- Anticlockwise propeller, seen from above, for a 610 g four-rotor drone. Two per craft, so 200,000 a year.
- Datum: rotor axis, heights from the body's seam.
- Driving hub below: 9.2 mm round with flats 8.2 apart, z 29.7 to 37.5, tapering half a degree.
- Fixed 3 mm shaft through the middle. A 3 x 6 x 2.5 bearing passes the lift to a collar on it and must come off with the propeller; its top is at z 41.5.
- A spinner cap of 14.2 mm bore snaps on above by two inward beads, each 40° long, 0.9 mm above z 41.5.
- Pod dome below, up to z 27.5. The neighbouring rotor's axis is 260 mm away, with an equal propeller.
- Lift 1.5 N at 3,400 rpm in hover; up to 3 N.
- Beginners will hit things with it.

Slow, large discs hover on the least power, so I use most of the 260 mm: a diameter of 240 mm leaves 20 mm between tips. Polypropylene bends in a knock where a stiffer plastic would snap.

The two blades are widest, 26 mm, at 33 mm radius and narrow to 13 mm near the tip. Their angle falls from 19° to 11° as the speed rises outward, and the thickness from 2.1 to 1.2 mm.

The hub's underside is at z 30, which clears the dome by 2.5 mm. It slides over the driving flats with 0.1 mm of play. The bearing is pressed in from above on to a ledge, so lift pushes the ledge against its outer ring.

Two 90° arcs on top carry the spinner. The gaps between them let it spring oval, and the windows for its beads are cored from below, without slides. The rest of the hub is hollowed to thin walls.

The model, in CadQuery:

```python
"""Propeller A."""

import math
import cadquery as cq

THIN = 1.2  # the hub's walls and the spigot's arcs
DRAFT = 0.7
SEAT = 1.5  # the hub's top, over the hollow
HUB_D, HUB_DRIVE_D, HUB_FLATS, HUB_TOP, HUB_BORE, HUB_PLAY = 10, 9.2, 8.2, 37.5, 5, 0.1
BEARING_D = 6
BEARING_WIDTH = 2.5
BEARING_PRESS = 0.05
PROP_D, PROP_TIP_R, PROP_EDGE, PROP_CAMBER = 240, 3, 0.7, 0.05
PROP_HUB_D, PROP_BOTTOM, PROP_TOP, PROP_PARTING, PROP_DRAFT = 17.5, 30, 41.5, 35, 1.5
BLADE = [  # radius, leading edge ahead, trailing edge behind, their heights, thickness
    (5, 6, 6, 38.2, 32.5, 3), (13, 9, 9.5, 38.7, 31.5, 2.7), (24, 11.7, 12.3, 39.3, 30.7, 2.4), (33, 12.7, 13.7, 39.7, 30.6, 2.1), (121, 6.5, 6.8, 39.4, 36.8, 1.2),
]
BLADE_STATIONS = 19
CHORD_SHARES = [0, 0.1, 0.25, 0.5, 0.75, 1]
SPIGOT_D, SPIGOT_HIGH, SPIGOT_ARC, SPIGOT_WINDOW = 14.2, 2.6, 90, 1.4
BEAD_ARC = 40


def slope(angle):
    return math.tan(math.radians(angle))


def peg(d, z0, z1, draft=DRAFT):
    """A round post or hole, d across at z0, that widens toward z1."""
    base, way = cq.Vector(0, 0, z0), cq.Vector(0, 0, math.copysign(1, z1 - z0))
    high = abs(z1 - z0)
    if draft:
        post = cq.Solid.makeCone(d / 2, d / 2 + high * slope(draft), high, base, way)
    else:
        post = cq.Solid.makeCylinder(d / 2, high, base, way)
    return cq.Workplane(obj=post)


def rib(length, width, z0, z1, draft=DRAFT):
    """A wall along x, width across at z0, whose sides widen toward z1."""
    low = width / 2
    high = low + (z1 - z0) * slope(draft)
    return cq.Workplane("YZ").polyline([(-low, z0), (low, z0), (high, z1), (-high, z1)]).close().extrude(length / 2, both=True)


def sector(r0, r1, arc):
    x, y = math.cos(math.radians(arc / 2)), math.sin(math.radians(arc / 2))
    return (
        cq.Workplane("XY")
        .moveTo(r0 * x, -r0 * y)
        .lineTo(r1 * x, -r1 * y)
        .threePointArc((r1, 0), (r1 * x, r1 * y))
        .lineTo(r0 * x, r0 * y)
        .threePointArc((r0, 0), (r0 * x, -r0 * y))
        .close()
    )


def turned(body, angle):
    return body.rotate((0, 0, 0), (0, 0, 1), angle)


def blade_section(row):
    """Points of the mean line from the leading to the trailing edge, each with half the thickness there."""
    r, ahead, behind, z0, z1, thick = row
    mean = [cq.Vector(r, ahead - t * (ahead + behind), z0 + t * (z1 - z0) + 4 * PROP_CAMBER * (ahead + behind) * t * (1 - t)) for t in CHORD_SHARES]
    return [(p, cq.Vector(0, 0, (PROP_EDGE + (thick - PROP_EDGE) * 2.6 * math.sqrt(t) * (1 - t)) / 2)) for p, t in zip(mean, CHORD_SHARES)]


def blade_rows():
    """The blade's sizes at even steps along it."""
    rows = []
    for k in range(BLADE_STATIONS):
        r = BLADE[0][0] + (BLADE[-1][0] - BLADE[0][0]) * k / (BLADE_STATIONS - 1)
        inner, outer = next(pair for pair in zip(BLADE, BLADE[1:]) if r <= pair[1][0])
        rows.append([a + (b - a) * (r - inner[0]) / (outer[0] - inner[0]) for a, b in zip(inner, outer)])
    return rows


def blade():
    sections = []
    for row in blade_rows():
        line = blade_section(row)
        upper, lower = (cq.Edge.makeSpline([p + half * s for p, half in line], parameters=CHORD_SHARES) for s in (1, -1))
        sections.append(cq.Wire.assembleEdges([
            upper,
            cq.Edge.makeLine(upper.endPoint(), lower.endPoint()),
            lower,
            cq.Edge.makeLine(lower.startPoint(), upper.startPoint()),
        ]))
    tip, tip_half = PROP_D / 2, BLADE[-1][1]
    # the square tip with its round corners
    kept = cq.Workplane("XY").center(tip - 10, 0).rect(20, 2 * tip_half + 1.2).extrude(PROP_TOP).edges("|Z").fillet(PROP_TIP_R)
    waste = cq.Workplane("XY").center(tip, 0).rect(2 * PROP_TIP_R - 0.6, 4 * tip_half).extrude(PROP_TOP).cut(kept)
    return cq.Workplane(obj=cq.Solid.makeLoft(sections)).cut(waste)


def hub_drive(more=0):
    """The gear's hub where its two flats drive the propeller."""
    post = peg(HUB_DRIVE_D + more, PROP_BOTTOM - 0.3, HUB_TOP, -0.5)
    return post.intersect(rib(2 * HUB_D, HUB_FLATS + more, PROP_BOTTOM - 0.3, HUB_TOP, -0.5))


def bearing_seat(mouth, way):
    """A press fit for an MR63, with its lead-in."""
    seat = BEARING_D - BEARING_PRESS
    return peg(seat, mouth, mouth + way * BEARING_WIDTH, 0).union(peg(seat, mouth + way * 0.3, mouth, 30))


def hub_groove():
    """Cores the hub out from below. Two blades of it run on through the top, and leave a window under each arc of the spigot."""
    roof, lintel = PROP_TOP - SEAT, PROP_TOP + SPIGOT_WINDOW
    window = sector(HUB_BORE / 2, PROP_HUB_D, BEAD_ARC + 8).extrude(lintel - roof, taper=DRAFT).translate((0, 0, roof))
    top = peg(PROP_HUB_D, roof, lintel, 0).cut(turned(window, 90)).cut(turned(window, 270))
    return (
        peg(PROP_HUB_D - 2 * THIN - 0.1, PROP_BOTTOM, lintel, -PROP_DRAFT)
        .cut(peg(HUB_DRIVE_D + 2 * THIN - 0.3, PROP_BOTTOM, lintel, 1))
        .cut(top)
        .cut(rib(2 * PROP_HUB_D, 2, PROP_BOTTOM, roof, PROP_DRAFT))
    )


def make_propeller_a():
    """Turns anticlockwise, seen from above."""
    # two arcs, so that the spinner can spring oval over them
    spigot = (
        sector(SPIGOT_D / 2 - THIN, SPIGOT_D / 2, SPIGOT_ARC)
        .extrude(SPIGOT_HIGH)
        .faces(">Z")
        .edges(">X")
        .chamfer(0.4)
        .translate((0, 0, PROP_TOP))
    )
    propeller = peg(PROP_HUB_D, PROP_PARTING, PROP_BOTTOM, -PROP_DRAFT).union(peg(PROP_HUB_D, PROP_PARTING, PROP_TOP, -PROP_DRAFT))
    wing = blade()
    for angle in (0, 180):
        propeller = propeller.union(turned(wing, angle)).union(turned(spigot, angle + 90))
    propeller = propeller.cut(hub_groove()).cut(hub_drive(HUB_PLAY))  # it slides on to the gear's flats
    # The bearing that takes the lift is pressed in, and so stays with the propeller.
    return propeller.cut(bearing_seat(PROP_TOP, -1)).cut(peg(HUB_BORE, HUB_TOP - 1, PROP_TOP, 0))  # the lift bears on the outer ring only


result = make_propeller_a()
```
